This part ties a small encoder together and anchors it to its circuit board. Heights count from the board's top, positions from the shaft's axis. It passes under a plastic base whose underside is at 0.7 mm, and up the base's sides at y = ±5.1, where a rib 4.25 mm wide stands in the middle of each. The base's lower edges are bevelled by 0.27 mm over a width of 2.55 mm at x = ±3.4, and its corner feet, which stand on the board, are 9.2 mm apart in x. Above 4.0 mm a metal flange has slots 1.85 mm wide, centred at x = ±3.4; from 4.65 mm their sides open outwards at 36° to the vertical, into pockets 4 mm wide and 0.7 mm deep that end below a panel at 6.4 mm. The board is 1.6 mm thick, with plated slots of 2.6 x 0.9 mm at x = 0.5, y = ±5.35. A side load on the shaft pulls about 39 N at either slot. The base has openings in its floor that should be shielded. 100,000 a year, indoors.

One strip of 0.5 mm DC01 steel can do all of it: a plate under the base, four straps up the sides and two legs down into the board. At this volume a progressive die pays. The steel is soft, because the bends have an inside radius of only 0.25 mm and the strap ends are deformed at assembly; tin lets the legs take solder.

Each strap is 2.4 mm wide beside the base and narrows to a 1.7 mm neck through the flange. It ends in a fork with prongs 0.6 mm wide and 1.4 mm long. Spread by 36°, they bear on the sloping seats and draw flange and base together. Under the base, the straps' outer edges are 2 x (3.4 + 1.2) = 9.2 mm apart, which leaves no play between its feet. Before the die is made, the straps must be narrowed from 2.4 to 2.25 mm, which gives 0.15 mm. The legs are 2.2 mm wide, so 39 N gives 39 / (2.2 x 0.5) = 35 MPa in them. They stand in the same plane as the straps, which keeps the pull from bending the plate far inwards. Rounded reliefs separate legs from straps, and the plate covers most of the floor openings.

CAD program (FreeCAD, mm):

```python
"""Frame."""

import FreeCAD as App
import Part
from FreeCAD import Vector
from math import cos, radians, sin

BODY_W = 11.6
BASE_UNDER = 0.7
BASE_TOP = 4
LUG_TOP = 6.7
POCKET_W = 4
FRAME_T, FRAME_R = 0.5, 0.25
STRAP_X, STRAP_Y, STRAP_W, STRAP_PLAY = 3.4, 5.1, 2.4, 0.15
NECK_W, FORK_Z, PRONG_W, PRONG_L, PRONG_ANGLE = 1.7, 4.55, 0.6, 1.4, 36
PLATE_W, PLATE_HOLE, PLATE_FILLET = 9.2, 1.5, 0.2
LEG_X, LEG_W, LEG_END, LEG_TIP = 0.5, 2.2, -3, 0.4  # off centre, as the board's slots are


def level_edges(shape, axis, z):
    """The edges of a shape that run along axis at height z."""
    return [
        e for e in shape.Edges
        if abs(e.CenterOfMass.z - z) < 1e-6
        and e.tangentAt(e.FirstParameter).cross(axis).Length < 1e-6
    ]


def bent_strip(end, width):
    """A U-shaped strip from the plate up or down to end, with rounded bends."""
    bottom, top = BASE_UNDER - FRAME_T, BASE_UNDER
    outside, inside = (bottom, top) if end > top else (top, bottom)

    def block(y, z, radius):
        box = Part.makeBox(width, 2 * y, abs(end - z), Vector(-width / 2, -y, min(z, end)))
        return box.makeFillet(radius, level_edges(box, Vector(1, 0, 0), z))

    return block(STRAP_Y + FRAME_T, outside, FRAME_R + FRAME_T).cut(block(STRAP_Y, inside, FRAME_R))


def strap_outline(spread):
    """A strap seen from the side, from the board up: shoulders, neck and fork."""
    angle = radians(PRONG_ANGLE if spread else 0)
    length = PRONG_L + (radians(PRONG_ANGLE) - angle) * PRONG_W / 2
    corners = [
        (NECK_W / 2 + x * cos(angle) + y * sin(angle), FORK_Z - x * sin(angle) + y * cos(angle))
        for x, y in ((0, length), (-PRONG_W, length), (-PRONG_W, 0))
    ]
    shoulder = BASE_TOP - STRAP_PLAY
    half = [(STRAP_W / 2, 0), (STRAP_W / 2, shoulder), (NECK_W / 2, shoulder), (NECK_W / 2, FORK_Z),
            *corners[:3 if spread else 2],
            (NECK_W / 2 - PRONG_W, FORK_Z)]
    return half + [(-x, z) for x, z in reversed(half)]


def frame_plate():
    """The plate up to its bends, with a rounded relief between each strap and leg."""
    strap = STRAP_X - STRAP_W / 2
    bottom = BASE_UNDER - FRAME_T
    y = STRAP_Y - FRAME_R
    plate = Part.makeBox(2 * STRAP_X, 2 * y, FRAME_T, Vector(-STRAP_X, -y, bottom))
    for start, end in (-strap, LEG_X - LEG_W / 2), (LEG_X + LEG_W / 2, strap):
        relief = Part.makeBox(end - start, STRAP_W, FRAME_T, Vector(start, -STRAP_W / 2, bottom))
        upright = [e for e in relief.Edges if e.BoundBox.ZLength > FRAME_T / 2]
        relief = relief.makeFillet(PLATE_FILLET, upright)
        for side in (-1, 1):
            plate = plate.cut(relief.translated(Vector(0, side * (PLATE_W + STRAP_W) / 2, 0)))
    return plate


spread = True

# two U-shaped pairs of straps
points = [Vector(x, -BODY_W, z) for x, z in strap_outline(spread)]
outline = Part.Face(Part.makePolygon(points + points[:1])).extrude(Vector(0, 2 * BODY_W, 0))
straps = bent_strip(LUG_TOP, POCKET_W).common(outline)

# plate and solder legs
legs = bent_strip(LEG_END, LEG_W)
legs = legs.makeChamfer(LEG_TIP, level_edges(legs, Vector(0, 1, 0), LEG_END))

result = frame_plate().multiFuse([
    straps.translated(Vector(-STRAP_X, 0, 0)),
    straps.translated(Vector(STRAP_X, 0, 0)),
    legs.translated(Vector(LEG_X, 0, 0)),
])
result = result.cut(Part.makeCylinder(PLATE_HOLE / 2, 2 * BASE_UNDER)).removeSplitter()
Part.show(result)
```
